Design the piece that a holding magnet grips to keep a press handle down. One per press, 1,500 a year, used indoors.

The magnet is round, 65 mm across, rated 1,670 N. Its centre pole reaches out to 26 mm diameter, its outer pole runs from 56 to 65 mm, and the coil lies between them, 0.5 mm lower. The piece lands on these poles at every stroke.

It hangs from the handle on an M10 stud that enters 8 mm from above, on the magnet's axis. A 20 mm washer and a rubber sleeve press on its top, so that it can rock and lie flat. During transport an M5 screw runs down through the hollow stud into the centre pole, so the way must be open. In assembly the piece has to be held still while the stud is tightened.

A holding magnet loses most of its pull over a small gap, so the face that lands is ground flat, and the material is soft S235, which carries flux well. The zinc on it is only 8 µm.

The disc matches the magnet at 65 mm. Its thickness comes from the flux: the centre pole has about 510 mm², and a 9 mm disc offers 2π x 13 x 9 = 735 mm² where the flux leaves that pole. It also keeps the 8 mm stud 1 mm back from the face. Further out the ring is longer and needs less depth, so the top slopes from 50 mm diameter down to a 3 mm edge. At the outer pole's inner edge 6.6 mm is left, still more than that pole's area.

The middle is threaded M10 right through, which leaves the way open for the transit screw. A 5 mm hole for a pin spanner lies 17 mm from the axis, over the coil, where it takes nothing from either pole.

The part in OpenSCAD (millimetres):

```openscad
// Armature.

$fn = 96;

MAGNET_D = 65;
ARMATURE_T = 9;
SPANNER_HOLE_AT = [10, -14];

eps = 0.01;

module disc() {
    difference() {
        rotate_extrude()
            polygon([
                [5, 0],
                [MAGNET_D / 2, 0],
                [MAGNET_D / 2, 3],
                [25, ARMATURE_T],
                [5, ARMATURE_T]
            ]);

        translate([SPANNER_HOLE_AT[0], SPANNER_HOLE_AT[1], -eps])
            cylinder(d = 5, h = ARMATURE_T + 2 * eps);
    }
}

disc();
```
